Inside the trip coil of a breaker pole, this part is the pole face that attracts a moving core and stops it after 2.6 mm. All heights are from the inner face of the yoke's upper leg: the coil reaches from 0.2 to 16.2 mm below, and the moving core, 6.4 mm across, rests 7.6 mm below in a sleeve whose bore is 6.9 mm, narrowing to 6.8 at 5 mm depth. The part must also hold together the yoke, 1.2 mm thick, and a copper strip of 1 mm on top of it, both with a 4.1 mm hole; a 1.8 mm push rod slides through it with a 6 mm collar that rests 2.9 mm above, and a spring of 2.2 mm inside and 2.7 mm outside diameter presses on its lower face with up to 1.8 N, in each of 1.5 million poles a year.

One headed piece serves as pole face, rod guide and rivet. Low-carbon C10C steel suits all three, since it magnetises easily and is ductile enough to head and rivet cold. At 1.5 million a year, heading also wastes less metal and time than turning. It is zinc plated.

- **Body:** 6.6 mm across, it fits the sleeve. At 5 mm long it leaves the 2.6 mm stroke, and sets the working gap well inside the winding, where the field is strong.
- **Bore:** 2 mm lets the rod slide with 0.2 mm of play. It has to stay below the spring's 2.2 mm, or the last turn would lose its seat.
- **Neck:** 4 mm across, it passes through yoke and strip, and its end is riveted over to a head of 5 mm. That head is only 0.5 mm high, because the collar rests 2.9 - 2.2 = 0.7 mm above the strip.

The model, in CadQuery:

```python
"""Fixed core."""

import cadquery as cq

YOKE_T = 1.2
FIXED_D, FIXED_L, NECK_D, CORE_BORE, STAKE_D, STAKE_H = 6.6, 5, 4, 2, 5, 0.5
CARRIER_T = 1

bore, neck, grip = CORE_BORE / 2, NECK_D / 2, YOKE_T + CARRIER_T

result = (
    cq.Workplane("XZ")
    .polyline(
        [
            (bore, -FIXED_L),
            (FIXED_D / 2 - 0.2, -FIXED_L),
            (FIXED_D / 2, 0.5 - FIXED_L),
            (FIXED_D / 2, 0),
            (neck, 0),
            (neck, grip),
            (STAKE_D / 2, grip),
            (STAKE_D / 2, grip + STAKE_H),
            (bore, grip + STAKE_H),
        ]
    )
    .close()
    .revolve(360, (0, 0, 0), (0, 1, 0))
)
```
